At the tip of a robot's boom, a wrist carrying cameras and an instrument must turn freely about a cross pin. Distances are from the boom's middle plane.

- Boom: 50 mm thick, faces at 25 mm on each side, with a 16 mm reamed bore. The pin must not turn or creep in it.
- Wrist: on one side only. With its bush flanges it fills the space from 25.3 to 52.3 mm. Its polymer bushes have a 16.05 mm bore. A shoulder screw also ties it to the link that keeps it level.
- Motion: 70 degrees, slowly, many times a day.
- Load: 6.6 kg hanging beside the boom. With jolts of three times its weight, that bends the pin with 10 Nm at the boom's face.
- The wrist must come off for service without moving the pin.
- Rain and dust, no greasing. Yearly need: 20.

The pin is fixed in one neighbour and a bearing for the other, so it has two diameters. In the boom it measures 16.04 mm, a press fit. Beyond the boom's face it drops to 15.95 mm and runs in the wrist's bushes with 0.1 mm of play.

It is turned from 304 bar, steadied by the tailstock. Stainless keeps the journal smooth in dry polymer bushes where plain steel would rust and wear them.

A head 24 mm across and 3 mm thick stops the pin against the boom's far face when it is pressed in. At the other end a groove for a 12 mm E-clip starts at 52.5 mm, leaving the wrist 0.5 mm of end play between boom and clip. Once the link's shoulder screw is out of the wrist, pulling the clip frees the wrist and leaves the pin in place.

Bending at the boom's face is 10,000 / 398 = 25 MPa, far below yield.

CAD program (OpenSCAD, mm):

```openscad
// Wrist pin.

$fn = 96;

E_CLIP = [12, 1.3];  // DIN 6799: groove, thickness
PRESS = 0.04;  // interference of pressed pins
RUN = 0.05;  // play of a running pin, off the pin
BOOM_X = -205;
BOOM_W = 50;
PIN_D = 16;
BUSH_FLANGE = 1;
CHEEK_GAP = BOOM_W + 2 * (BUSH_FLANGE + 0.3);  // twice the distance from the boom's middle to the wrist's near face: a bush flange and 0.3 of play lie between boom and wrist
WRIST_T = 25;
WRIST_X = BOOM_X + CHEEK_GAP / 2;

// Profile points of a groove to diameter d, from z upward, in a shaft of radius r.
function groove(r, z, d, width) = [[r, z], [d / 2, z], [d / 2, z + width], [r, z + width]];

function clip_groove(r, z, clip) = groove(r, z, clip[0], clip[1] + 0.05);

// Profile points of a chamfer c at the outer corner (r, z): the lower end of a shaft, then the upper.
function chamfer_low(r, z, c) = [[r - c, z], [r, z + c]];
function chamfer_high(r, z, c) = [[r, z - c], [r - c, z]];

JOURNAL_R = (PIN_D - RUN) / 2;
SEAT = (PIN_D + PRESS) / 2;
WRIST_CLIP = WRIST_X + WRIST_T + BUSH_FLANGE + 0.2 - BOOM_X;
WRIST_PIN = concat(
    [[0, -BOOM_W / 2 - 3]],
    chamfer_low(12, -BOOM_W / 2 - 3, 1),
    [[12, -BOOM_W / 2], [SEAT, -BOOM_W / 2], [SEAT, BOOM_W / 2 - 1], [JOURNAL_R, BOOM_W / 2]],
    clip_groove(JOURNAL_R, WRIST_CLIP, E_CLIP),
    chamfer_high(JOURNAL_R, WRIST_CLIP + 4, 0.8),
    [[0, WRIST_CLIP + 4]]
);

module wrist_pin() {
    rotate_extrude()
        polygon(WRIST_PIN);
}

wrist_pin();
```
